Each suction cup of a panel lifter hangs on a sprung stem that can rise 12 mm. This part guides the stem and fixes it to the lifter's frame. Heights are from the frame's underside.

- Frame: 10 mm plate with a 20.5 mm slot. The part must clamp anywhere along it.
- Stem: a 10 mm shank above, 15.9 mm below. With the cup hanging, the thick part begins at -28 mm.
- The stem's top nut rests on this part at +26 mm, and carries up to 368 N.
- At full rise, the cup's hexagon stops against this part at -38 mm.
- Spring: 14 mm outside, 30 mm free length, round the shank and on top of the thick part. It needs 24 mm of room when the cup hangs.
- Dusty workshop; 480 a year.

Everything here is round and on one axis, so I turn it from free-cutting steel bar and zinc it against the workshop air.

An M20 x 1.5 thread passes the slot. A 30 mm collar, 4 mm thick, bears under the plate, and a thin nut clamps from above. The thread is 26 mm long: 10 for the plate, 10 for the nut, and the rest brings its end up to where the stem's nut rests.

From below, a 16 mm pocket, 34 mm deep, takes the spring and guides the stem's thick part. With 10 mm of the stem inside, 24 mm remain for the spring. Above it, a 10.1 mm bore guides the shank over 30 mm. Two guides this far apart keep the stem from cocking when a panel is pushed sideways. The 22 mm body leaves a 3 mm wall round the pocket.

The model, in CadQuery:

```python
"""Cup sleeve."""

import cadquery as cq

LEAD = 1  # lead-in chamfer
SLEEVE_D, SLEEVE_DOWN, SLEEVE_UP, SLEEVE_COLLAR, SLEEVE_COLLAR_T, SLEEVE_POCKET = 22, 38, 26, 30, 4, 34
STEM_D = 16
STEM_TOP_D = 10

collar = (
    cq.Workplane("XY")
    .circle(SLEEVE_COLLAR / 2)
    .extrude(-SLEEVE_COLLAR_T)
    .edges("%CIRCLE")
    .chamfer(LEAD)
)

sleeve = (
    collar
    .faces("<Z")
    .workplane()
    .circle(SLEEVE_D / 2)
    .extrude(SLEEVE_DOWN - SLEEVE_COLLAR_T)
    .faces(">Z")
    .workplane()
    .circle(20 / 2)
    .extrude(SLEEVE_UP)
    .faces("<Z or >Z")
    .edges()
    .chamfer(LEAD)
)

result = (
    sleeve
    .faces("<Z")
    .workplane()
    .cboreHole(STEM_TOP_D + 0.1, STEM_D, SLEEVE_POCKET)  # spring pocket
)
```
